- The part carries one side of a robot's tilting wrist housing in a ball bearing, and lets a motor lead pass along the axis.
- Datum: the housing's flat side face and the tilt axis.
- Housing: bore Ø54 H7; six M4 threads, 9 mm deep, on Ø64.
- Bearing: 80 × 100 × 10 mm, from 7 to 17 mm off the face. Its outer ring can slide, so its inner ring must be held both ways.
- Between housing and bearing, a Ø94 bore in the fork leaves room.
- The lead and its plugs need 40 mm of clear passage. A tie bracket with two M4 screws, 16 mm apart, stands on the outer end, and its tongue hangs into the passage, to 7.5 mm from the axis.
- Load: up to 2 kN across the axis. Motion: ±115°.
- 800 a year.

The job is a hollow stub shaft, true to the housing's bore. All its surfaces are round, so it is turned from C45 and then drilled.

A pilot of Ø53.96 × 4 mm centres it. Six screws of about 6 kN each hold 6 × 6 × 0.15 = 5.4 kN by friction, against 2. A shoulder of Ø86 × 7 puts the bearing in its place and clears the Ø94 bore by 4 mm all round. The journal is Ø80.01, tight in the inner ring, and a snap ring 17 mm from the face holds the ring from outside.

The stub stands 26 mm off the face, is 30 mm long with its pilot, and has a 46 mm bore, chamfered 1.5 at both mouths for the lead. Screw heads are sunk 8 mm into the outer end, so an M4x25 has 7 mm of thread. These counterbores come within 2.3 mm of the bottom of the snap ring's groove.

Two M4 threads, on a line 27 mm from the axis, take the bracket. They come within 2.0 mm of the nearest counterbores. With the bracket on, only 23 + 7.5 = 30.5 mm of the bore stays clear, against the 40 needed, so the plugs must go through before the bracket is screwed on.

The model, in CadQuery:

```python
"""Trunnion."""

import cadquery as cq

PITCH = {4: 0.7}
TAP_DRILL = {4: 3.3}
CLEAR = {4: 4.5}
DRILL_POINT = 0.3  # of the diameter
PLAY = 0.04  # taken off a pilot
JOURNAL = 0.01
BEARINGS = {"6816": (80, 100, 10)}
BRACKET_HOLES = [(27, -8), (27, 8)]
TRUNNION_BORE, TRUNNION_PILOT, TRUNNION_SHOULDER, TRUNNION_LONG = 46, 54, (86, 7), 26
TRUNNION_BOLTS = (6, 64, 30)  # count, circle, first angle
SNAP_RING = (76.5, 2.5, 2.65)  # DIN 471 for 80: groove, ring, groove width
GROOVE_Z = TRUNNION_SHOULDER[1] + BEARINGS["6816"][2]

pilot_r = (TRUNNION_PILOT - PLAY) / 2
shoulder_r, shoulder_top = TRUNNION_SHOULDER[0] / 2, TRUNNION_SHOULDER[1]
journal_r = (BEARINGS["6816"][0] + JOURNAL) / 2
bore_r = TRUNNION_BORE / 2

outside = [
    (pilot_r - 0.5, -4), (pilot_r, -3.5), (pilot_r, 0),
    (shoulder_r - 0.5, 0), (shoulder_r, 0.5),
    (shoulder_r, shoulder_top - 0.5), (shoulder_r - 0.5, shoulder_top),
    (journal_r, shoulder_top), (journal_r, TRUNNION_LONG - 0.5), (journal_r - 0.5, TRUNNION_LONG),
]
bore = [
    (bore_r + 1.5, TRUNNION_LONG), (bore_r, TRUNNION_LONG - 1.5),
    (bore_r, -2.5), (bore_r + 1.5, -4),
]
part = cq.Workplane("XZ").polyline(outside + bore).close().revolve(360, (0, 0), (0, 1))

snap_groove = (
    cq.Workplane("XY", origin=(0, 0, GROOVE_Z))
    .circle(shoulder_r)
    .circle(SNAP_RING[0] / 2)
    .extrude(SNAP_RING[2])
)
part = part.cut(snap_groove)

# screws, with their heads sunk into the top
count, bolt_circle, first = TRUNNION_BOLTS
part = (
    part.faces(">Z")
    .workplane(origin=(0, 0, 0))
    .polarArray(bolt_circle / 2, first, 360, count)
    .cboreHole(CLEAR[4], 8, 8)
)

# tapped holes for the bracket
core, deep = TAP_DRILL[4] / 2, 7 + 2 * PITCH[4]
tapped_hole = (
    cq.Workplane("XZ")
    .polyline([(0, -deep - 2 * core * DRILL_POINT), (core, -deep), (core, -7), (2, -7), (2, 0.5), (0, 0.5)])
    .close()
    .revolve(360, (0, 0), (0, 1))
)
for x, y in BRACKET_HOLES:
    part = part.cut(tapped_hole.translate((x, y, TRUNNION_LONG)))

result = part
```
